- Upright that lifts a boat's spray boom above the water. One on each side, 80 a year.
- Datum: the top of its foot, a 25.4 mm wide aluminium tube.
- The horizontal boom arm's underside is 131.4 mm above the datum and rests on the post.
- An L-shaped key, 18.7 mm square, joins the two. It reaches 51 mm down into the post and has a cross hole for an M6 bolt at 93.8 mm, running across the boat.
- A cross tie lies on the foot; its front face is 16.6 mm aft of the post's axis.
- A hand on the boom's end brings 160 N down, 241 mm aft of the axis.
- Spray, sun, herbicide drift.

The hand load bends the post evenly along its length: 160 N × 0.241 m = 39 N m. In 25.4 mm square 6061-T6 tube with 3.2 mm wall that is 21 MPa, well below the roughly 105 MPa at which metal beside the foot's weld yields.

This tube also fits its neighbours. Its 19 mm bore takes the 18.7 mm key with 0.3 mm of play, it is as wide as the foot it is welded to, and it stays 3.9 mm clear of the cross tie.

Sawn square to 131.4 mm, it gives the arm a flat seat. A 6.6 mm hole through both side walls at 93.8 mm takes the key's bolt. It runs across the boat, so it lies on the neutral axis when the arm is pressed down. A second 6.6 mm hole crosses the post 10.8 mm above the foot.

The part in CadQuery (millimetres):

```python
"""Boom post, drawn lying along x with its top towards +x. The top of its foot, the datum, is at x = 321.2; y runs across the boat."""

import cadquery as cq

DECK_Z = 245
TUBE = 25.4
HALF = TUBE / 2
FRAME_WALL = 3.2
FRAME_TOP = DECK_Z + TUBE
M6_CLEAR = 6.6
POST_HOLE_Z, POST_BOLT_Z = 332, 415
FOOT_Z = FRAME_TOP + TUBE + HALF
ARM_TOP = 478

start, end = FOOT_Z + HALF, ARM_TOP - TUBE

piece = (
    cq.Workplane("YZ", origin=(start, 0, 0))
    .rect(TUBE, TUBE)
    .rect(TUBE - 2 * FRAME_WALL, TUBE - 2 * FRAME_WALL)
    .extrude(end - start)
)
holes = (
    cq.Workplane("XZ")
    .pushPoints([(z, 0) for z in (POST_HOLE_Z, POST_BOLT_Z)])
    .circle(M6_CLEAR / 2)
    .extrude(TUBE, both=True)
)

result = piece.cut(holes)
```
